- Keeps two rubber cores inside a pressure test port while a 1/8 inch (3.2 mm) needle is pushed through them. Depths are from the port's inner end, where the water is.
- Port (brass): 7 mm bore, 18 mm deep, ending at a shoulder. This part goes in last, from the open end, and mustn't stand out of it.
- Cores: EPDM, 5 mm long each, lying from 8 to 18. The needle displaces rubber towards this part, and 4 mm of the bore must stay free for it.
- Water has to reach the cores, and a long needle may come right through.
- Load: the needle's drag on the cores. Water at up to 25 bar stands on both sides.
- Treated water with up to 50% glycol, -20 to 120 °C.
- Two in each valve: 100,000 a year.

With water on both sides, pressure doesn't load this ring; it only has to resist the needle dragging the cores inward. A press fit is enough for that, and it spares a thread in a 7 mm bore. The outside is 7.04 mm and knurled. Its leading end tapers to 6.5 mm over 0.5 mm, so it starts straight by hand.

The length follows from the bore: 18 mm less 10 mm of cores and 4 mm of free space leaves 4 mm, and the ring uses all of it to sit square and flush. With a needle right through it, the free space still holds 4 x (38.5 - 8) = 122 mm³ of rubber, while the needle displaces about 8 x 10 = 80 mm³ in the two cores.

A 3.5 mm hole lets the water in and a 3.2 mm needle through, and leaves a wide face to catch the rubber.

It is turned from C360 bar. Being brass like the port, it keeps its grip from -20 to 120 °C.

The part in OpenSCAD (millimetres):

```openscad
// Core retainer. Its seat is knurled.

$fn = 96;

EDGE = 0.5;
PRESS = 0.04;
PROBE_D = 3.5;
CORE_BORE = 7;
RETAINER_L = 4;
eps = 0.01;

// A solid of revolution about Z, from [diameter, z] points; its ends are flat.
module turn(outline) {
    ends = [[0, outline[len(outline) - 1][1]], [0, outline[0][1]]];
    rotate_extrude()
        polygon(concat([for (p = outline) [p[0] / 2, p[1]]], ends));
}

RETAINER = [
    [CORE_BORE - 0.5, RETAINER_L],
    [CORE_BORE + PRESS, RETAINER_L - EDGE],
    [CORE_BORE + PRESS, 0]
];

difference() {
    turn(RETAINER);
    translate([0, 0, -eps])
        cylinder(d = PROBE_D, h = RETAINER_L + 2 * eps);
}
```
